This part is the front half of an adjustable rail that carries a UPS in a 19-inch rack. Datum, in mm: x from the post's hole column towards the UPS, y rearward from the post's back face, z from the rack unit's middle.

- Hold two M5 clinch nuts (shank 6.4, body 8.7) behind the post at x 0, z ±15.875.
- Hang from the post's hole at z 0 (9.5 square or 7.1 round, post 2 to 3 thick) until screwed.
- Guide a sliding channel 39.72 high, from x 8.67 to 14.33, its mouth at z ±15. Total play: at most 0.3 in height, 0.4 sideways.
- Stop it inward at y 527. Outward, catch its tab (z −14.1 to −12.9, out to x 15.85) at y 515 against 100 N.
- Clear the UPS at x 16.55, its cleat's stem at z ±11, and the 44.45 unit.
- Bear 18.5 N m. Dry indoor use, earthed through the post.
- 40,000 a year, one part for both sides.

The slider has to be held on four sides while the UPS's cleat reaches into it, so this is a lipped channel, open towards the UPS. In 1.52 mm DC01 steel, 43 mm high and 9 mm wide, it leaves 0.24 mm of play in height and 0.3 mm sideways. Its lips end at x 16, short of the case.

The web runs on into a flange for the nuts. Starting at x 7, it clears their bodies. Their centres lie only 5.6 mm from its top and bottom edges, where 7.1 mm is usual; even a flange as high as the unit would leave only 6.35 mm. So the clinching anvil has a nest that backs these edges, which would otherwise bulge and hold the nuts less well. The screws draw the nuts against the flange, so the clinch has only to keep them from turning. A notch in the flange frees the metal for a hook with a 3 mm neck and a 5.2 mm head, which passes the round hole too. Barbs above and below let it hang either way up, so one part serves both sides.

The plain rear end, at y 527, is the inward stop. A tooth 2.5 mm high on the lower lip catches the tab and stays clear of the stem.

At 40,000 a year a progressive die pays. Relief slots part the leg bends from the flange bend. Zinc plating keeps the contact with the post conductive.

The model, in FreeCAD:

```python
"""Outer channel."""

import FreeCAD as App
import Part
from FreeCAD import Vector

OUTER_T = 1.52                      # 16 gauge
BEND_RATIO = 0.5                    # inside radius of legs and lips, in sheet thicknesses
END_BEND_R = 1.2                    # inside flange and hook, which are bent along the grain
PUNCH_R = 0.4                       # in the corners of notch, barbs and stop, to spare the punch
HOLE_PITCH = 15.875                 # EIA-310, within one unit
HEIGHT = 43                         # inside 1U, 44.45
OUTER_LENGTH = 527
OUTER_WIDTH = 9
OUTER_WEB_X = 7                     # the back of the web
LIP_OPENING = 30                    # in either channel; a lip is 2.5 sheets long at least, to be wiped
OUTER_LIP_R = 3                     # at the ends of the lips, as a lead-in
LEG_START = 5.5                     # the legs begin behind the flange's bend
RELIEF_WIDTH = 1.6                  # no punch is thinner than the sheet
RELIEF_DEPTH = 3.2                  # from the outside of the leg
FLANGE_EDGE_X = -7.5
FLANGE_CORNER_R = 3
FRONT_NUTS_Z = (-HOLE_PITCH, HOLE_PITCH)    # 5.6 from the edge, not the usual 7.1: the clinching anvil has a nest that backs it
NOTCH_HEIGHT = 11
NOTCH_ROOT_X = 2.3                  # where the hook's bend starts
HOOK_X = NOTCH_ROOT_X - END_BEND_R - OUTER_T
HOOK_REACH = 8
NECK_LENGTH = 4.5
NECK_HEIGHT = 3
HEAD_HEIGHT = 5.2
NOSE_R = 2
STOP_LENGTH = 8                     # of tooth and tab
TOOTH_HEIGHT = 2.5
TOOTH_Y = OUTER_LENGTH - 12         # its front face
SHANK_D = 6.4

X = Vector(1, 0, 0)
Y = Vector(0, 1, 0)
Z = Vector(0, 0, 1)


def edges_along(shape, direction):
    """The straight edges of a shape that run along a direction."""
    return [
        e for e in shape.Edges
        if isinstance(e.Curve, Part.Line) and e.Curve.Direction.cross(direction).Length < 1e-6
    ]


def rounded_box(length, width, height, corner, direction, radius):
    """A box whose edges along a direction are rounded."""
    box = Part.makeBox(length, width, height, corner)
    return box.makeFillet(radius, edges_along(box, direction))


def flanged_channel(t, web_x, width, height, length, lip_r, nuts_z):
    """A lipped channel along y, of sheet t, whose web runs on into a pierced flange at y = 0."""
    # Web, legs and lips
    outside = rounded_box(
        width, length - LEG_START, height,
        Vector(web_x, LEG_START, -height / 2), Y, BEND_RATIO * t + t)
    inside = rounded_box(
        width - 2 * t, length - LEG_START, height - 2 * t,
        Vector(web_x + t, LEG_START, -height / 2 + t), Y, BEND_RATIO * t)
    opening = Part.makeBox(width, length, LIP_OPENING, Vector(web_x + width / 2, 0, -LIP_OPENING / 2))
    channel = outside.cut(inside).cut(opening)
    lip_corners = [
        e for e in edges_along(channel, X)
        if abs(abs(e.CenterOfMass.z) - LIP_OPENING / 2) < 0.01
    ]
    channel = channel.makeFillet(lip_r, lip_corners)

    # Flange, bent away from the open side
    z = -height / 2
    centre = Vector(web_x - END_BEND_R, END_BEND_R + t, z)
    diagonal = Vector(0.5 ** 0.5, -0.5 ** 0.5, 0)
    p1 = Vector(FLANGE_EDGE_X, 0, z)
    p2 = Vector(web_x - END_BEND_R, 0, z)
    p3 = Vector(web_x + t, END_BEND_R + t, z)
    p4 = Vector(web_x + t, LEG_START, z)
    p5 = Vector(web_x, LEG_START, z)
    p6 = Vector(web_x, END_BEND_R + t, z)
    p7 = Vector(web_x - END_BEND_R, t, z)
    p8 = Vector(FLANGE_EDGE_X, t, z)
    profile = Part.Wire([
        Part.LineSegment(p1, p2).toShape(),
        Part.Arc(p2, centre + diagonal * (END_BEND_R + t), p3).toShape(),
        Part.LineSegment(p3, p4).toShape(),
        Part.LineSegment(p4, p5).toShape(),
        Part.LineSegment(p5, p6).toShape(),
        Part.Arc(p6, centre + diagonal * END_BEND_R, p7).toShape(),
        Part.LineSegment(p7, p8).toShape(),
        Part.LineSegment(p8, p1).toShape(),
    ])
    flange = Part.Face(profile).extrude(Vector(0, 0, height))
    corners = [e for e in edges_along(flange, Y) if abs(e.CenterOfMass.x - FLANGE_EDGE_X) < 0.01]
    flange = flange.makeFillet(FLANGE_CORNER_R, corners)

    # Reliefs between the flange's root and the legs
    front = LEG_START - RELIEF_WIDTH
    end_z = height / 2 - RELIEF_DEPTH
    arc_z = end_z + RELIEF_WIDTH / 2
    top_z = height / 2 + RELIEF_DEPTH
    sides = Part.makePolygon([
        Vector(web_x, front, arc_z),
        Vector(web_x, front, top_z),
        Vector(web_x, LEG_START, top_z),
        Vector(web_x, LEG_START, arc_z),
    ])
    end = Part.Arc(
        Vector(web_x, LEG_START, arc_z),
        Vector(web_x, LEG_START - RELIEF_WIDTH / 2, end_z),
        Vector(web_x, front, arc_z),
    ).toShape()
    relief = Part.Face(Part.Wire(sides.Edges + [end])).extrude(Vector(t, 0, 0))
    reliefs = [relief, relief.mirror(Vector(0, 0, 0), Z)]

    # Holes for the nuts
    holes = [Part.makeCylinder(SHANK_D / 2, t, Vector(0, 0, nut_z), Y) for nut_z in nuts_z]

    body = channel.fuse(flange).removeSplitter()
    for tool in reliefs + holes:
        body = body.cut(tool)
    return body.removeSplitter()


outer = flanged_channel(OUTER_T, OUTER_WEB_X, OUTER_WIDTH, HEIGHT, OUTER_LENGTH, OUTER_LIP_R, FRONT_NUTS_Z)

# Notch, which leaves two rounded lobes
notch_depth = NOTCH_ROOT_X - FLANGE_EDGE_X
notch = rounded_box(
    2 * notch_depth, OUTER_T, NOTCH_HEIGHT,
    Vector(FLANGE_EDGE_X - notch_depth, 0, -NOTCH_HEIGHT / 2), Y, PUNCH_R)
outer = outer.cut(notch)
lobe_corners = [
    e for e in edges_along(outer, Y)
    if abs(e.CenterOfMass.x - FLANGE_EDGE_X) < 0.01 and abs(e.CenterOfMass.z) < NOTCH_HEIGHT
]
outer = outer.makeFillet(FLANGE_CORNER_R, lobe_corners)

# Hook: a quarter bend out of the notch's root, a neck and a barbed head
root = Part.Face(Part.makePolygon([
    Vector(NOTCH_ROOT_X, 0, -NECK_HEIGHT / 2),
    Vector(NOTCH_ROOT_X, 0, NECK_HEIGHT / 2),
    Vector(NOTCH_ROOT_X, OUTER_T, NECK_HEIGHT / 2),
    Vector(NOTCH_ROOT_X, OUTER_T, -NECK_HEIGHT / 2),
    Vector(NOTCH_ROOT_X, 0, -NECK_HEIGHT / 2),
]))
bend = root.revolve(Vector(NOTCH_ROOT_X, -END_BEND_R, 0), Z, 90)

outline = [
    (-HOOK_REACH, -HEAD_HEIGHT / 2),
    (-NECK_LENGTH, -HEAD_HEIGHT / 2),
    (-NECK_LENGTH, -NECK_HEIGHT / 2),
    (-END_BEND_R, -NECK_HEIGHT / 2),
    (-END_BEND_R, NECK_HEIGHT / 2),
    (-NECK_LENGTH, NECK_HEIGHT / 2),
    (-NECK_LENGTH, HEAD_HEIGHT / 2),
    (-HOOK_REACH, HEAD_HEIGHT / 2),
]
points = [Vector(HOOK_X, y, z) for y, z in outline]
hook = Part.Face(Part.makePolygon(points + points[:1])).extrude(Vector(OUTER_T, 0, 0))
for y, radius in ((-NECK_LENGTH, PUNCH_R), (-HOOK_REACH, NOSE_R)):
    hook = hook.makeFillet(radius, [e for e in edges_along(hook, X) if abs(e.CenterOfMass.y - y) < 0.01])

# Tooth of the stop, on the lower lip
tooth = rounded_box(
    OUTER_T, STOP_LENGTH, 2 * TOOTH_HEIGHT,
    Vector(OUTER_WEB_X + OUTER_WIDTH - OUTER_T, TOOTH_Y, -LIP_OPENING / 2 - TOOTH_HEIGHT), X, PUNCH_R)

result = outer.fuse(bend).fuse(hook).fuse(tooth).removeSplitter()
Part.show(result)
```
